One pin joins each pair of plastic links in a robot's track, and a pupil must be able to drive it out with a punch and press it back.

The knuckles together span 38 mm. Five of them, belonging to one link, have holes of 1.55 to 1.62 mm; the outer end one is 2.6 mm long. Between them sit four knuckles of the next link, with 1.8 mm holes, which must turn freely. The pin goes in from the outer side. There the link's pad stands 1 mm beyond the end knuckle, and the pin should not stick out past it.

A stalled motor pulls the track with 20 N. The pin must not work its way out on the move. No oil, some dust, damp hands. 32,000 a year.

This is a nail in all but name, so it is made like one: headed and pointed from 304 stainless wire, which needs no plating against damp hands.

The shank is 1.52 to 1.54 mm, free in the 1.8 mm holes and, by 0.01 to 0.10 mm, in its own link's five holes too. At 1.6 mm it would be up to 0.05 mm tight in all five where they come out small, and too hard for a pupil to undo. Under pull each hinge gives about 0.06 mm more than with a 1.6 mm shank, or 2.5 mm round the track's 40 links, which the front axle's tensioning slot takes up. Under the head it is 38 mm long, the full span, so a punch reaches its end.

Something must hold it, and a press along all five knuckles would be hard to undo. Instead a knurl under the head, 1.68 mm over its crests and 2.6 mm long, is to bite only the outer end knuckle. With 0.02 mm either way it is 0.04 to 0.15 mm tight, so all turning happens in the next link.

The head is 2.6 mm across and 0.7 mm high, inside the pad's 1 mm. The tip tapers to 0.9 mm, to find its way from knuckle to knuckle.

The model, in FreeCAD:

```python
"""Track pin."""

import FreeCAD as App
import Part
from FreeCAD import Vector

EDGE = 0.3
PIN_D = 1.53  # 1.52 to 1.54: free in its own link's holes too, so that only the knurl grips
KNURL_D, KNURL_L = 1.68, 2.6  # over the crests under the head, which bite the end knuckle and keep the pin in
PIN_HEAD_D, PIN_HEAD_H, PIN_L = 2.6, 0.7, 38
PIN_POINT_D, PIN_POINT_L = 0.9, 0.8  # finds its way from knuckle to knuckle

shank = Part.makeCylinder(PIN_D / 2, PIN_L - PIN_POINT_L - KNURL_L, Vector(0, 0, PIN_POINT_L - PIN_L))
head = Part.makeCylinder(PIN_HEAD_D / 2, PIN_HEAD_H)
head = head.makeChamfer(EDGE, [e for e in head.Edges if e.BoundBox.ZMin > PIN_HEAD_H / 2])
point = Part.makeCone(PIN_POINT_D / 2, PIN_D / 2, PIN_POINT_L, Vector(0, 0, -PIN_L))
knurl = Part.makeCylinder(KNURL_D / 2, KNURL_L - EDGE, Vector(0, 0, EDGE - KNURL_L))
knurl_lead = Part.makeCone(PIN_D / 2, KNURL_D / 2, EDGE, Vector(0, 0, -KNURL_L))

pin = shank.multiFuse([head, point, knurl, knurl_lead]).removeSplitter()

result = pin
Part.show(result)
```
